At each end of a magnet rotor, 5 mm of a 14.03 mm shaft seat is left for a part that spaces the magnets and gives material to remove for balancing. Taking the magnet sleeve's end as datum, the sleeve is 18.4 mm across. Four magnets, each spanning 75°, start 0.1 mm along it and lie between 9.225 and 11.725 mm radius. Glass tape wound over them has a 23.5 mm bore and is 24.1 mm outside. The rotor weighs 0.33 kg, turns at 8,000 rpm and must be balanced to G2.5. It is slid into a 25 mm steel bore while the magnets pull sideways. Annual quantity: 1,200.

G2.5 at 838 rad/s lets 3 µm of offset remain, or about 1 g mm on 0.33 kg. More than that must come out: if the rotor's eight 7.7 g magnets are 0.05 mm off in thickness, with the thick ones all on one side, they put it out by about 10.5 g mm. A 3 mm hole, 2 mm deep at 9.5 mm radius, takes 1.1 g mm out of brass. Five such holes, drilled 3 mm deep and 25° apart, take 7 g mm out of each ring, so two 5 mm thick rings have enough to give. Brass also drills cleanly and doesn't short the magnets' flux as steel would.

The ring is turned with a collar, which is then milled away except for four fingers. Each finger is 4 mm long and spans 14.4° of the 15° gap, so the magnets find their places without a fixture. The fingers end at 23.4 mm diameter, under the tape, which binds them too.

The body is 24.3 mm across. It stands 0.1 mm above the tape and touches the steel bore first if the rotor is pulled aside. A 1 mm chamfer on its back leads it in.

The model, in build123d:

```python
"""Balance ring. It bears on the sleeve at z = 0. The holes that are drilled in its back to balance each rotor are left out"""

import math
from build123d import *

EDGE = 0.3
POLES = 4
MAGNET_T = 2.5
MAGNET_ARC = 75
SLEEVE_D, SLEEVE_BORE = 18.4, 14
BALANCE_D, BALANCE_L, BALANCE_LEAD_IN = 24.3, 5, 1  # the rings stand 0.1 above the wrap, and lead it into the core
FINGER_L, FINGER_ARC = 4, 360 / POLES - MAGNET_ARC - 0.6  # each ring's fingers space one row of magnets


def chamfered(outline):
    """A turned outline as (diameter, z), with its chamfers worked in."""
    points = []
    for k, (d, z, *size) in enumerate(outline):
        if not size:
            points.append((d, z))
            continue
        for other in (outline[k - 1], outline[(k + 1) % len(outline)]):
            share = size[0] / math.hypot((other[0] - d) / 2, other[1] - z)
            points.append((d + (other[0] - d) * share, z + (other[1] - z) * share))
    return points


def half_section(outline, plane=Plane.XZ):
    with BuildSketch(plane) as sketch:
        with BuildLine():
            Polyline([(d / 2, z) for d, z in chamfered(outline)], close=True)
        make_face()
    return sketch.sketch


FINGER_BORE, FINGER_D = SLEEVE_D + 0.1, SLEEVE_D + 2 * MAGNET_T

with BuildPart() as ring:
    revolve(half_section([(SLEEVE_BORE, 0, EDGE), (BALANCE_D, 0), (BALANCE_D, -BALANCE_L, BALANCE_LEAD_IN), (SLEEVE_BORE, -BALANCE_L, EDGE)]), Axis.Z)
    for k in range(POLES):
        plane = Plane.XZ.rotated((0, 0, k * 360 / POLES - FINGER_ARC / 2))
        revolve(half_section([(FINGER_BORE, 0), (FINGER_D, 0), (FINGER_D, FINGER_L), (FINGER_BORE, FINGER_L, EDGE)], plane), Axis.Z, FINGER_ARC)

result = ring.part
```
